Between neighbouring station plates of a welding turntable there is a wedge-shaped gap. This part bridges it and carries the seat for the pin that locks the table.

Datum: the table's axis and the gap's centreline. The plates' tops are level. The gap is 139 mm wide at 1,270 mm radius and 404 mm at 1,500 mm. Fixtures stand 45 mm back from the plates' edges. The plates have M10 threads at 118.5 mm to each side, 1,317 mm out, and at 203.5 mm, 1,464 mm out. Each also gets an 8 mm dowel at 161 mm, 1,391 mm out, once the seat is set.

The lock seat has a 40 mm spigot and hangs from below at 1,355 mm. An air coupling with an M12 stud hangs at 1,295 mm. The pin pushes up with 1.1 kN and can take 4 kN sideways. Each seat must be set to its own station. 240 a year.

A flat trapezoid does it, from 1,270 to 1,500 mm radius. It laps 39 mm over each station plate, which puts the screws in the middle of the lap and stays 6 mm clear of the fixtures.

It is S235, 12 mm thick. Upward, 1.1 kN across some 320 mm between screws gives about 20 MPa at the weakest section, through both holes. Sideways, 4 kN on a 40 x 12 mm bore wall is 8 MPa. So the seat hardly moves.

The outline is laser cut. The seat's hole is cut small and then bored, because the seat is pressed in and sets the table's position. The M12 thread for the coupling is tapped straight into the plate.

The screws pass through 11 mm holes, which leave room to shift the plate until the station is true. Only then are the dowel holes reamed in place, through link and station plate together. The dowels are pressed into the station plates, and the link's holes are opened to 0.02 mm over the pins, so the setting can be found again.

The part in CadQuery (millimetres):

```python
"""Link plate."""

import math
import cadquery as cq

CLEAR = {3: 3.4, 4: 4.5, 5: 5.5, 6: 6.6, 8: 9, 10: 11, 12: 13.5, 16: 17.5}
LEAD = 0.8  # lead-in chamfer
EDGE_BREAK = 0.3  # on the cut edges that a hand meets, of pieces too large to tumble
SMALL_DOWEL, DOWEL_PLAY = (8, 24), 0.02  # half of it lies in each piece, and the upper one's hole is this much wider

OUTRIGGER_R = 1455
SHELF_PLATE = (200, 15)  # depth and thickness of the fixed plate under the table that carries the lock pin's cylinder in its middle
LOCK_R = OUTRIGGER_R - SHELF_PLATE[0] / 2
STATIONS = 6
LINK_R, LINK_T, LINK_EDGE, LINK_BOLTS = (1270, 1500), 12, 536, [(556, -1200), (556, -1370)]
LINK_DOWEL = (556, -1285)
LOCK_SEAT = (56, 13, 40)  # flange, its thickness, spigot
DOCK_IN, AIR_PORT = 60, (28, 28, 12)  # the air dock lies this far inside the lock; a port's diameter, length and thread


def link_outline():
    turn = math.radians(180 / STATIONS)
    side = [((r * math.sin(turn) - LINK_EDGE) / math.cos(turn), -r) for r in LINK_R]
    return [*[(-x, y) for x, y in side], *reversed(side)]


def on_link(points):
    """Points of the two neighbouring station plates, as their link sees them."""
    turn = math.radians(180 / STATIONS)
    c, s = math.cos(turn), math.sin(turn)
    return [(side * (x * c + y * s), y * c - x * s) for x, y in points for side in (-1, 1)]


LINK_HOLES, LINK_DOWELS = on_link(LINK_BOLTS), on_link([LINK_DOWEL])
radius = 5

piece = (
    cq.Workplane("XY")
    .polyline(link_outline())
    .close()
    .extrude(LINK_T)
    .edges("|Z")
    .fillet(radius)
    .faces("|Z")
    .edges()
    .chamfer(EDGE_BREAK)
)

piece = (
    piece.faces(">Z")
    .workplane(origin=(0, 0, LINK_T))
    .pushPoints(LINK_HOLES)
    .hole(CLEAR[10])
    .pushPoints(LINK_DOWELS)
    .hole(SMALL_DOWEL[0] + DOWEL_PLAY)  # finished in place, with the lock pin in its seat and the station set to a master workpiece
    .pushPoints([(0, DOCK_IN - LOCK_R)])
    .hole(AIR_PORT[2])
    .pushPoints([(0, -LOCK_R)])
    .hole(LOCK_SEAT[2])
)

# lead-in of the lock's seat, from below
result = piece.faces("<Z").edges(cq.selectors.RadiusNthSelector(-1)).chamfer(LEAD)
```
